At the front of a parallelogram lift arm, one upright piece joins both links to the elbow's yoke. Datum is the upper pivot.

The lower pivot is 300 below. At each, two bearing housings sit on side faces 200 apart, with 58 mm spigots and M8 screws 38 above and below the axis. The links are 76 mm tubes on bosses 70 across and 90 long. They come from the rear and swing 30 degrees up and down; hoses beside them reach 64 from the centre plane. The yoke is welded to the front face, 50 ahead of the pivots, 176 wide, from 8 above to 270 below. Five hoses pass into it through a 26 mm grommet, 203 below and 30 to the far side.

Loads: 2.9 kN down, 2.3 kN m forward, or up to 1.9 kN m sideways when the forearm is swung out. Height up to 450. One per arm.

The sideways moment twists and racks this piece, so I want a closed section rather than two cheek plates. A 200 x 100 x 6 hollow section in S355 gives the side faces for the bearings and the front face for the yoke without any joint between them. It is sawn to 400, which leaves 50 beyond each pivot.

The links have to get in from behind. At 30 degrees the tube's edge crosses the rear face 50 x tan 30 + 38 / cos 30 = 73 from the pivot's height. I notch the rear wall at each end to 78, which clears it by 5. The upper notch is 130 wide. The hoses pass the lower one, where that width would leave them only 1 at the side. They flex with every lift and would chafe on the steel edge, so the lower notch is 140 wide, which leaves them 6. Between the notches 144 mm of rear wall stays whole and keeps the section closed.

The four housing seats are bored to 58.05 after the yoke is welded on, since the heat would pull them out of line. Small holes through front and rear hold the tube on the mill. They stand 80 from the centre plane, which leaves 6.7 of wall between them and the lower notch.

The part in build123d (millimetres):

```python
"""Elbow bracket. X runs up from the upper front pivot; +Z is its front."""

from build123d import *

LINK_GAP = 300
ELBOW_DROP = 131
CLEAR = {6: 6.6, 8: 9, 10: 11, 12: 13.5, 16: 17.5}
HOSE_HOLE = 26  # takes a rubber bush
BOX = (200, 100, 6)  # hollow section: width, depth from front to rear, wall
BRACKET_TOOLING = (-20, -250)
TOOLING_Y = 80
WINDOW_R = 9
NOTCH_WIDTH, LOWER_NOTCH_WIDTH = 130, 140  # the hoses pass the lower notch
HOUSING_SCREWS = 38
SPIGOT_D = 58
SPIGOT_PLAY = 0.05
BRACKET_END, BRACKET_NOTCH = 50, 128
YOKE_HOSE_HOLE = (30, -72)  # to the far side, and up from the elbow's middle, which lies ELBOW_DROP below the upper pivot
ON_FACE = (Align.CENTER, Align.CENTER, Align.MIN)
DOWN = (0, 0, -1)
FAR = (0, 1, 0)
SIDES = (-1, 1)


def pairs(xs, y):
    return [(x, side * y) for x in xs for side in SIDES]


def at_height(spots, z):
    return [(x, y, z) for x, y in spots]


def drill(places, way, d, depth):
    """Holes from each place along way."""
    with Locations(*[Plane(p, z_dir=way) for p in places]):
        Cylinder(d / 2, depth, align=ON_FACE, mode=Mode.SUBTRACT)


def hollow_section(width, height, wall, corner=None):
    """A hollow section across X; a cold-formed one has corners of twice its wall."""
    corner = corner or 2 * wall
    with BuildSketch(Plane.YZ) as section:
        RectangleRounded(width, height, corner)
        RectangleRounded(width - 2 * wall, height - 2 * wall, corner - wall, mode=Mode.SUBTRACT)
    return section.sketch


def opening(x0, x1, width, z, y=0):
    """A window with round corners, at height z."""
    with BuildSketch(Plane.XY.offset(z)) as section:
        with Locations(((x0 + x1) / 2, y)):
            RectangleRounded(abs(x1 - x0), width, WINDOW_R)
    return section.sketch


def pivot_holes(x):
    """Seats for two flange housings in the side walls of a box section."""
    drill([(x, -BOX[0] / 2, 0)], FAR, SPIGOT_D + SPIGOT_PLAY, BOX[0])
    drill([(x + end * HOUSING_SCREWS, -BOX[0] / 2, 0) for end in SIDES], FAR, 8, BOX[0])


BRACKET_HOSE_HOLE = (YOKE_HOSE_HOLE[1] - ELBOW_DROP, YOKE_HOSE_HOLE[0])

top, bottom = BRACKET_END, -LINK_GAP - BRACKET_END
with BuildPart() as bracket:
    extrude(hollow_section(*BOX).moved(Pos(bottom, 0, 0)), amount=top - bottom)
    for x, width in ((top, NOTCH_WIDTH), (bottom, LOWER_NOTCH_WIDTH)):
        extrude(opening(x - BRACKET_NOTCH, x + BRACKET_NOTCH, width, -BOX[1] / 2), amount=BOX[2], mode=Mode.SUBTRACT)
    pivot_holes(0)
    pivot_holes(-LINK_GAP)
    drill([(*BRACKET_HOSE_HOLE, BOX[1] / 2)], DOWN, HOSE_HOLE, BOX[2])
    drill(at_height(pairs(BRACKET_TOOLING, TOOLING_Y), BOX[1] / 2), DOWN, CLEAR[6], BOX[1])

result = bracket.part
```
